Three push buttons (down, stop, up) have to reach three tactile switches behind a housing wall. Take Z forward from the housing's back, X from its centreline, Y up from its underside.

The wall runs from Z 32.8 to 34.8, in a strip sunk 1.2 mm below the front. Its holes are 11.5 mm across at X 0, Y 22.6, 38.8 and 55. The switches sit behind them on a board whose front is at Z 27.8. Their bodies are 6 × 6 × 3.5 mm, their plungers end at Z 32.8, and they click after 0.25 mm at 1.6 N. Two 2 mm studs stand at X -16.3, Y 30.7 and 46.9, reaching back to Z 29.1. They rise from ribs 1.4 mm wide and 10.2 mm long, which end at Z 32.7 and are the seat for whatever is pressed onto the studs.

A press should feel light, about 2 N, and no button may rattle or fall out. Indoor use, -20 to 65 °C, 60,000 a year.

One ABS moulding carries all three caps, so the line handles one piece and the caps can't be mixed up. Each cap hangs on an arm 3 mm wide and 1.2 mm thick, rooted 14 mm from the cap's middle. Full travel is 0.55 mm: 0.3 mm of play and 0.25 mm in the switch. That strains the arm by about 0.6% and adds roughly 0.6 N to the switch's 1.6 N.

The caps are 10.9 mm across, 0.3 mm clear of their holes all round, with 12.6 mm flanges that can't pass the wall. They are hollow, with an 8.8 mm bore that clears the switch body's 8.5 mm diagonal, and a short stem meets the plunger.

Two posts press onto the studs with three crush ribs each. They end 0.2 mm from the board, which stops them working loose. The symbols are sunk 0.35 mm.

CAD program (FreeCAD, mm):

```python
"""Button carrier."""

import math

import FreeCAD as App
import Part
from FreeCAD import Vector

DEPTH = 36
DRAFT, RIB_DRAFT, PIN_DRAFT = 2, 1, 0.6
WALL = 2
GAP = 0.2
STRIP_DEEP = 1.2
BUTTON_D, BUTTON_TOP, BUTTON_PITCH = 10.9, 35.4, 16.2
BUTTON_Y = [22.6 + k * BUTTON_PITCH for k in range(3)]  # down, stop, up
GRIP_W = 0.9
RELIEF = 0.35
RELIEF_SLOPE = 40
CAP_BORE, CAP_FLANGE, CAP_ROOF, STEM_D = 8.8, 12.6, 1.4, 2.4
ARM_W, ARM_T, ARM_ROOT, SPINE_W, SPINE_T = 3, 1.2, -14, 4.6, 1.5
CARRIER_Z = DEPTH - STRIP_DEEP - WALL - 0.1
STUD_D = 2
POST_D = 4.4
STUDS = [(ARM_ROOT - SPINE_W / 2, BUTTON_Y[1] + s * BUTTON_PITCH / 2) for s in (-1, 1)]
CRUSH, CRUSH_W = 0.09, 0.4  # crush ribs: their crests are so much tight, and the land between them as much loose
BOARD_T = 1.2
BOARD_Z = 26.6
SWITCH_H = 5
SWITCH_PLAY = 0.3
UP = Vector(0, 0, 1)


def drafted(radius, height, taper, x, y, z):
    """Round boss or bore from z, narrowing along its height; a negative height goes down."""
    length = abs(height)
    end = radius - length * math.tan(math.radians(taper))
    return Part.makeCone(radius, end, length, Vector(x, y, z), Vector(0, 0, math.copysign(1, height)))


def sunk(outline, floor):
    """Relief with sloping sides, from its outline on the button's top to its floor."""
    wires = []
    for points, z in ((outline, BUTTON_TOP), (floor, BUTTON_TOP - RELIEF)):
        corners = [Vector(x, y, z) for x, y in points]
        wires.append(Part.makePolygon(corners + corners[:1]))
    return Part.makeLoft(wires, True, True)


def rectangle(length, width):
    x, y = length / 2, width / 2
    return [(-x, -y), (x, -y), (x, y), (-x, y)]


def crush_hole():
    """Hole with three crush ribs, around the origin."""
    crest, land, half = (STUD_D - CRUSH) / 2, (STUD_D + CRUSH) / 2, CRUSH_W / 2
    crest_x, land_x = math.sqrt(crest**2 - half**2), math.sqrt(land**2 - half**2)
    edges = []
    for k in range(3):
        turn = App.Rotation(UP, 120 * k)
        following = App.Rotation(UP, 120 * (k + 1))
        a = turn.multVec(Vector(crest_x, -half, 0))
        b = turn.multVec(Vector(crest_x, half, 0))
        c = turn.multVec(Vector(land_x, half, 0))
        d = following.multVec(Vector(land_x, -half, 0))
        e = following.multVec(Vector(crest_x, -half, 0))
        middle = App.Rotation(UP, 120 * k + 60).multVec(Vector(land, 0, 0))
        edges += [
            Part.Arc(a, turn.multVec(Vector(crest, 0, 0)), b).toShape(),
            Part.LineSegment(b, c).toShape(),
            Part.Arc(c, middle, d).toShape(),
            Part.LineSegment(d, e).toShape(),
        ]
    return Part.Face(Part.Wire(edges)).extrude(Vector(0, 0, CARRIER_Z))


back, stem_end = CARRIER_Z - ARM_T, BOARD_Z + BOARD_T + SWITCH_H + SWITCH_PLAY
caps = [(0, y) for y in BUTTON_Y]

# flanges and springy arms
plates = []
for x, y in caps:
    plates.append(Part.makeCylinder(CAP_FLANGE / 2, ARM_T, Vector(x, y, back)))
    plates.append(Part.makeBox(-ARM_ROOT + 1, ARM_W, ARM_T, Vector(x + ARM_ROOT - 1, y - ARM_W / 2, back)))

# spine
spine_l = 2 * BUTTON_PITCH + 2 * ARM_W
spine = Part.makeBox(
    SPINE_W, spine_l, SPINE_T,
    Vector(STUDS[0][0] - SPINE_W / 2, BUTTON_Y[1] - spine_l / 2, CARRIER_Z - SPINE_T),
)
spine = spine.makeFillet(1, [e for e in spine.Edges if abs(e.Length - SPINE_T) < 1e-6])

# posts, pressed onto the shell's studs and backed by the board
post_h = BOARD_Z + BOARD_T + GAP - CARRIER_Z + SPINE_T
posts = [drafted(POST_D / 2, post_h, PIN_DRAFT, x, y, CARRIER_Z - SPINE_T) for x, y in STUDS]
carrier = spine.multiFuse(plates + posts).removeSplitter()

# their holes have three crush ribs
hole = crush_hole()
carrier = carrier.cut([hole.translated(Vector(x, y, 0)) for x, y in STUDS])

buttons = [drafted(BUTTON_D / 2, BUTTON_TOP - CARRIER_Z, RIB_DRAFT, x, y, CARRIER_Z) for x, y in caps]
carrier = carrier.multiFuse(buttons).removeSplitter()
carrier = carrier.makeFillet(0.4, [e for e in carrier.Edges if e.CenterOfMass.z > BUTTON_TOP - 0.01])

bores = [drafted(CAP_BORE / 2, BUTTON_TOP - CAP_ROOF - back, RIB_DRAFT, x, y, back) for x, y in caps]
carrier = carrier.cut(bores)
# room for the switches' corners
carrier = carrier.cut(
    [Part.makeCone(CAP_BORE / 2 + 0.5, CAP_BORE / 2 - 0.1, 1, Vector(x, y, back)) for x, y in caps]
)

# stems over the switches
stem_h = stem_end - BUTTON_TOP + CAP_ROOF
stems = [drafted(STEM_D / 2, stem_h, DRAFT, x, y, BUTTON_TOP - CAP_ROOF) for x, y in caps]
carrier = carrier.multiFuse(stems).removeSplitter()

# down, stop and up, sunk in
inset = RELIEF * math.tan(math.radians(RELIEF_SLOPE))
triangle = [(-2.1, -1.3), (2.1, -1.3), (0, 2.1)]
inradius = 4.2 * 3.4 / (4.2 + 2 * math.hypot(2.1, 3.4))
centre_y = -1.3 + inradius
scale = 1 - inset / inradius
arrow = sunk(triangle, [(x * scale, centre_y + (y - centre_y) * scale) for x, y in triangle])
bar = sunk(rectangle(3.4, GRIP_W), rectangle(3.4 - 2 * inset, GRIP_W - 2 * inset))
carrier = carrier.cut([
    arrow.rotated(Vector(0, 0, 0), UP, 180).translated(Vector(0, BUTTON_Y[0], 0)),
    arrow.translated(Vector(0, BUTTON_Y[2], 0)),
    bar.translated(Vector(0, BUTTON_Y[1] - 0.9, 0)),
    bar.translated(Vector(0, BUTTON_Y[1] + 0.9, 0)),
])

result = carrier
Part.show(result)
```
